Inside a small tracked toy, one carrier per truck (200,000 a year) places two motors and six gear pins; sizes are mm, given out from the centre line, back from mid-length and up from the ground. The motors, 6 across and 9 long with 2.2 noses, stand shaft up at 6.54 out, 2.60 back, faces 14.9 up; pins of 1 mm end 20.4 up, 10 long at 5 out, 9.1 and 13.9 back, and 5 long at 3.18 out, 4.10 back, with gears starting 15.4, 13.7 and 17.25 up. The carrier stands on the chassis floor, 3.7 up, whose pegs of 1.5 enter from below at 8.4 out, 11.5 back; screws of 1.7 hold it at 7 out, 4 forward (under a board 10 up) and, from below, at 16.3 back (5.4 up). A gear cover lies on it 19.2 up, with holes for 1.5 pegs at 8 out, 5.2 back and for 1.7 screws on the centre line, 0.6 and 16.3 back, and passes on 1.2 N of lift from each drive; teeth load a pin with 0.2 N.

Gears this small need true centre distances, so both motors and all six pins sit in one moulding. It is ABS, injection moulded, and parted under a 1.2 mm gear shelf.

The motors push in from below. Their seats narrow from 6.02 to 5.91 mm, so they enter freely and end tight against the face. A pocket between the seats keeps the housing from becoming a thick lump. The boss for the cover's front screw hangs 3.7 down into this pocket. With the rear boss's shape, 3.5 across at its foot, it would widen downward by 0.04 a side and catch on the core, which would have only 0.3 of steel left beside it. So below the pocket's roof, 15.9 up, the boss narrows from 3.0 to 2.9 across; that frees the core and leaves it 0.5 of steel.

The pins press into bores of 0.99. Their seats are 1.7 to 4.9 deep, as the gears' heights allow, which is enough for 0.2 N at the teeth. Each seat has a floor, so a pin's height doesn't depend on its press fit.

Two pegs for the cover rise 0.8 above the pins, so the cover finds them first. The rear screw pulls the carrier down from below, against the lift of the drives.

The model, in CadQuery:

```python
"""Motor carrier."""

from math import cos, radians, sin, tan
import cadquery as cq

WALL = 1.2
RIB = 1.0
SIDES = (1, -1)  # left, right
PILOT_D, PILOT_L, CLEAR_D, BOSS_D = 1.36, 5.8, 2.0, 3.5  # screw bosses
SNUG = 0.01
PEG_PLAY = 0.05
SPROCKET = (23, 8.5)
TUB_WALL = 1.1
FLOOR_Z = 2.6
FLOOR_TOP = FLOOR_Z + TUB_WALL
LUG_W = 4.2
BOARD_SCREWS = [(s * 7, -4) for s in SIDES]
LUG_Z = 8.8
MODULE = 0.3
PINION_Z = 10
IDLER_Z = 14
WHEEL_Z = 22
SHIFT = 0.25
WORM_MODULE = 0.4
WORM_WHEEL_Z = 12
WORM_PITCH_D = 3.6
CLUSTER_FACE = 2.1
LEVEL = 1.7
LOW_WHEEL_Z = 14.1
ROW_X, IDLER_SWING, MOTOR_SWING = 5, 20, 24
PIN_D = 1
PIN_TOP = 20.4
PIN_LEAD = 0.3
HUB_D = 3
PIN_L = {"idler": 5, "gear": 10, "worm": 16}  # ISO 2338 dowel pins, each shut in between its seat's floor and the gear cover
STAGE = MODULE * (PINION_Z + WHEEL_Z) / 2
WORM_Y = SPROCKET[0] - WORM_PITCH_D / 2 - WORM_MODULE * (WORM_WHEEL_Z / 2 + SHIFT)
SECOND_Y, FIRST_Y = WORM_Y - STAGE, WORM_Y - 2 * STAGE
IDLER_GAP, MOTOR_GAP = MODULE * ((IDLER_Z + WHEEL_Z) / 2 - SHIFT), MODULE * ((IDLER_Z + PINION_Z) / 2 + SHIFT)
IDLER_XY = (ROW_X - IDLER_GAP * sin(radians(IDLER_SWING)), FIRST_Y - IDLER_GAP * cos(radians(IDLER_SWING)))
MOTOR_XY = (IDLER_XY[0] + MOTOR_GAP * cos(radians(MOTOR_SWING)), IDLER_XY[1] - MOTOR_GAP * sin(radians(MOTOR_SWING)))
MOTOR_D = 6
MOTOR_FACE = 14.9
NOSE_D = 2.2
HOUSING_R, HOUSING_TOP, SHELF_Z, SHELF_END, CARRIER_HALF, COVER_Z = 3.95, 17.1, 13.4, 15.9, 10.5, 19.2
POCKET_HALF = 2.1
POCKET_BOSS_D = 3.0  # of the front cover screw's boss, at the pocket's roof
LOCATOR_D = 1.5
CARRIER_PEG = (8.4, FIRST_Y + STAGE / 2)
COVER_PEG = (8, 5.2)
COVER_SCREWS = [(0, 0.6), (0, WORM_Y - STAGE / 2)]
CARRIER_SCREW, CARRIER_SEAT = COVER_SCREWS[1], 5.4  # from below, against the worms' thrust


def plan(z, x0, x1, y0, y1, r=0):
    """A level rectangle."""
    wp = cq.Workplane("XY", origin=((x0 + x1) / 2, (y0 + y1) / 2, z))
    width, depth = abs(x1 - x0), abs(y1 - y0)
    if r:
        return wp.rect(width - 2 * r, depth - 2 * r).offset2D(r)
    return wp.rect(width, depth)


def discs(z, centres, d):
    """Circles, level at a height."""
    return cq.Workplane("XY", origin=(0, 0, z)).pushPoints(centres).circle(d / 2)


def both(x, y):
    return [(s * x, y) for s in SIDES]


def locator(x, y, z, height):
    """An upright locating peg with a pointed end."""
    r = LOCATOR_D / 2 - height * tan(radians(0.5))
    return (
        cq.Workplane("XZ", origin=(x, y, z))
        .polyline([(0, 0), (LOCATOR_D / 2, 0), (r, height - 0.5), (r - PIN_LEAD, height), (0, height)])
        .close()
        .revolve(360, (0, 0), (0, 1))
    )


(motor_x, motor_y), shelf_low = MOTOR_XY, SHELF_Z - WALL

# motor housing, with lugs at its foot
housing_h = 2 * HOUSING_R + 0.08
housing = cq.Workplane("XY", origin=(0, motor_y, shelf_low))
p = housing.slot2D(2 * motor_x + housing_h, housing_h).extrude(HOUSING_TOP - shelf_low, taper=0.6)
p = p.union(
    cq.Workplane("XY", origin=(0, motor_y, shelf_low))
    .slot2D(2 * motor_x + housing_h, housing_h)
    .extrude(LUG_Z - shelf_low, taper=0.6)
)
for x, y in BOARD_SCREWS:
    p = p.union(plan(LUG_Z, x - LUG_W / 2, x + LUG_W / 2, y - LUG_W / 2, motor_y - 1, 1.5).extrude(WALL))
p = p.cut(discs(LUG_Z, BOARD_SCREWS, CLEAR_D).extrude(WALL))

# gear shelf on two walls and a middle rib
p = p.union(plan(shelf_low, -CARRIER_HALF, CARRIER_HALF, motor_y, SHELF_END).extrude(WALL))
for s in SIDES:
    p = p.union(
        plan(shelf_low, s * (CARRIER_HALF - WALL), s * CARRIER_HALF, motor_y + 1, SHELF_END)
        .extrude(FLOOR_TOP - shelf_low, taper=0.6)
    )
p = p.union(
    plan(shelf_low, -0.55, 0.55, motor_y + HOUSING_R - 0.5, SHELF_END).extrude(LUG_Z - shelf_low, taper=0.6)
)
p = p.cut(
    plan(LUG_Z, -POCKET_HALF, POCKET_HALF, motor_y - HOUSING_R + RIB, motor_y + HOUSING_R - RIB, 0.5)
    .extrude(HOUSING_TOP - WALL - LUG_Z, taper=0.6)
)
for x, y in both(*MOTOR_XY):
    motor = cq.Solid.makeCone(
        MOTOR_D / 2 + 0.06, MOTOR_D / 2 - 0.045, MOTOR_FACE - FLOOR_TOP, cq.Vector(x, y, FLOOR_TOP), cq.Vector(0, 0, 1)
    )
    p = p.cut(cq.Workplane(obj=motor))
p = p.cut(discs(MOTOR_FACE, both(*MOTOR_XY), NOSE_D + 0.3).extrude(3))

# sockets for the chassis' pegs, and pegs that enter the cover before the gear pins do
p = p.union(discs(shelf_low, both(*CARRIER_PEG), BOSS_D).extrude(FLOOR_TOP - shelf_low, taper=0.6))
p = p.cut(discs(FLOOR_TOP, both(*CARRIER_PEG), LOCATOR_D + PEG_PLAY).extrude(SHELF_Z - FLOOR_TOP, taper=0.5))
p = p.cut(discs(FLOOR_TOP, both(*CARRIER_PEG), LOCATOR_D + 2 * PIN_LEAD).extrude(2 * PIN_LEAD, taper=30))
for at in both(*COVER_PEG):
    p = p.union(locator(*at, HOUSING_TOP, PIN_TOP + 0.8 - HOUSING_TOP))

# seats for the gear pins and the cover's screws
for y, level in ((SECOND_Y, 1), (FIRST_Y, 2)):
    seats = both(ROW_X, y)
    p = p.union(
        discs(shelf_low, seats, HUB_D)
        .extrude(LOW_WHEEL_Z + level * LEVEL - CLUSTER_FACE - 0.1 - shelf_low, taper=1)
    )
    p = p.union(discs(shelf_low, seats, HUB_D).extrude(PIN_TOP - PIN_L["gear"] - RIB - shelf_low))
    p = p.cut(discs(PIN_TOP - PIN_L["gear"], seats, PIN_D - SNUG).extrude(6))
p = p.cut(discs(PIN_TOP - PIN_L["idler"], both(*IDLER_XY), PIN_D - SNUG).extrude(3))
front, rear = COVER_SCREWS
p = p.union(discs(shelf_low, [rear], BOSS_D).extrude(COVER_Z - shelf_low, taper=0.6))
p = p.union(discs(HOUSING_TOP, [front], BOSS_D).extrude(COVER_Z - HOUSING_TOP, taper=0.6))
# in the pocket the front boss is slimmer, and narrows downward to let the core out
p = p.union(discs(HOUSING_TOP - WALL, [front], POCKET_BOSS_D).extrude(shelf_low - HOUSING_TOP + WALL, taper=0.6))
p = p.cut(discs(COVER_Z, COVER_SCREWS, PILOT_D).extrude(-PILOT_L + 0.4, taper=0.6))
p = p.union(discs(shelf_low, [CARRIER_SCREW], BOSS_D + 0.1).extrude(CARRIER_SEAT - shelf_low, taper=0.6))
p = p.cut(discs(CARRIER_SEAT, [CARRIER_SCREW], PILOT_D).extrude(PILOT_L, taper=0.6))

result = p
```
